Removable arms slide into sockets on a lifting frame and must not rattle or jam. A strip on each of an arm's four faces takes up the gap. Datum: the arm's inner end.

- Arm: welded steel tube, 60 mm square, corner radius 4 mm.
- Socket: raw tube, 62 mm inside, reaching to 155 mm from the datum.
- A 12 mm lock pin crosses at 115 mm, through 13 mm holes in two opposite faces.
- Leave some play for the scatter of raw tubes, but at most 1 mm in all.
- The arm's load presses with up to 4.4 kN at the socket's mouth.
- Pulled out and pushed in daily, in rain and grit.
- Two arms to a machine: 960 strips a year.

Paint on a sliding face would soon rub off and let rust in, so the strip is bare 304 stainless, laser-cut and welded round its edge to the arm.

At 0.6 mm thick, two opposite strips leave 62 - 60 - 1.2 = 0.8 mm of play. That is within the 1 mm allowed, but only for tubes of nominal size. EN 10219 lets the arm's width stray by 0.6 mm, that of the socket, a 70 x 4 mm tube, by 0.7 mm, and each socket wall by 0.4 mm. At worst the arm with its strips is 1.3 mm too thick to go in, or has 2.9 mm of play. So measure the tubes before welding, and put into one machine only those where each socket's inside, taken over any weld bead, is 1.4 to 2.2 mm wider than either arm both ways, since the two arms will get swapped. That leaves 0.2 to 1 mm of play.

It runs from 3 to 155 mm, almost the whole engaged length, so the load's two reactions sit as far apart as the socket allows. The 40 mm width stays on the tube's 52 mm flat and leaves 6 mm on each side for the seam. Corners of 8 mm radius have no points to catch.

A 15 mm hole clears the arm's 13 mm pin hole by 1 mm all round. Only two faces need it, but with it in all, one piece fits every face.

CAD program (CadQuery, mm):

```python
"""Extension shim. Stainless, welded round its edge on each face of the extension's inner end.

X runs outward along the extension (the arm), whose inner end is at x = 20.
"""

import cadquery as cq

SOCKET_END = 175
EXTENSION_START = 20
LOCK_AT = 135
LOCK_HOLE = 13
SHIM_T, SHIM_W, SHIM_START = 0.6, 40, EXTENSION_START + 3  # four of them leave 0.8 of play in the socket

shim = (
    cq.Workplane("XY", origin=((SHIM_START + SOCKET_END) / 2, 0, 0))
    .box(SOCKET_END - SHIM_START, SHIM_W, SHIM_T, centered=(True, True, False))
    .edges("|Z")
    .fillet(8)
    .faces(">Z")
    .workplane(origin=(LOCK_AT, 0, 0))
    .hole(LOCK_HOLE + 2)
)

result = shim
```
